A toothed belt wheel runs beside an upright wall, on a sleeve clamped by an M8 screw. Design the piece that holds the sleeve off the wall.

- Datum: the wall's face and the screw's axis.
- The sleeve's near end must lie 18.5 mm from the wall. The sleeve is 13 mm outside and 8.1 mm inside.
- The wheel turns on the sleeve. Its side is 1 mm beyond the sleeve's end, and its flanges are 35 mm across.
- At two of the four places the wall has a slot 9 mm wide and 17 mm long, along which the wheel is shifted to tighten the belt. At the others it has a threaded M8 hole.
- Screw tension is about 10 kN; the belt pulls up to 400 N sideways.
- 480 a year.

Two ends with different jobs set the shape. At the wall the spacer needs a broad foot; at the wheel it may touch only the sleeve.

The foot is 18 mm across, so it bears on 4.5 mm at each side of the 9 mm slot. The other end tapers at 45° to 13 mm, the sleeve's own diameter. The turning wheel, 1 mm further on, therefore never rubs on it. The bore is 8.4 mm, which lets the M8 screw pass and still centres the spacer closely.

The nose is the weakest section: π/4 × (13² − 8.4²) = 77 mm², so 10 kN gives 130 MPa. Aluminium 6061-T6 carries that, and steel isn't needed.

The length of 18.5 mm places the belt, so both faces are made square to the bore. The piece is turned, drilled and parted off from bar.

The model, in CadQuery:

```python
"""Y idler spacer."""

import cadquery as cq

PULLEY_W = 20
SPACER_D, SPACER_NOSE, SPACER_BORE = 18, 13, 8.4  # under an idler
RISER_T = 25
RISER_U = -14
BELT_U = 28

Y_SPACER = BELT_U - RISER_U - RISER_T / 2 - PULLEY_W / 2 - 1
length = Y_SPACER

bore, r, nose = SPACER_BORE / 2, SPACER_D / 2, SPACER_NOSE / 2
result = (
    cq.Workplane("XZ")
    .polyline([(bore, 0), (r, 0), (r, length - r + nose), (nose, length), (bore, length)])
    .close()
    .revolve(360, (0, 0, 0), (0, 1, 0))
)
```
